- Job: hold a bundle of ten signal and supply cables under the steel deck of a tow tractor, between two bulkheads 465 mm apart, so that it doesn't sag toward the floor.
- Datum: the bundle's centreline, 96 above the floor. The deck's underside is 89 above it.
- The bundle sits in a rubber grommet made for a 40 mm hole in 12 mm plate.
- Just behind this support one cable leaves the bundle and rises through the deck.
- Load: the cables' weight, under 20 N.
- Dust and splashes from the floor; nothing may hang lower than 52 above the floor.
- 200 a year.

A grommet for 12 mm plate settles the thickness, so this is a plain 12 mm S235 tab, laser cut and welded by its top edge under the deck. The load is next to nothing; the tab only has to be stiff enough to survive a knock.

It is 64 wide, which leaves 12 mm of steel on each side of the 40 mm hole and as much below. From the hole's centre it reaches 89 up to the deck and 32 down, so its lowest point is 64 above the floor, 12 higher than the limit. The two lower corners are rounded to 20, so that nothing dragged under the tractor catches on them. There are no bends, threads or screws: the weld is made along with the rest of the frame.

The model, in CadQuery:

```python
"""Harness hanger."""

import cadquery as cq

PLATE = 20
WALL = 12
DECK_Z = 205
DUCT = (240, 96)
DUCT_D = 40

top = DECK_Z - PLATE - DUCT[1]

hanger = (
    cq.Workplane("XZ")
    .moveTo(0, (top - 32) / 2)
    .rect(64, top + 32)
    .extrude(WALL)
    .edges("|Y")
    .edges("<Z")
    .fillet(20)
    .faces("<Y")
    .workplane(origin=(0, 0, 0))
    .hole(DUCT_D)
)

result = hanger
```
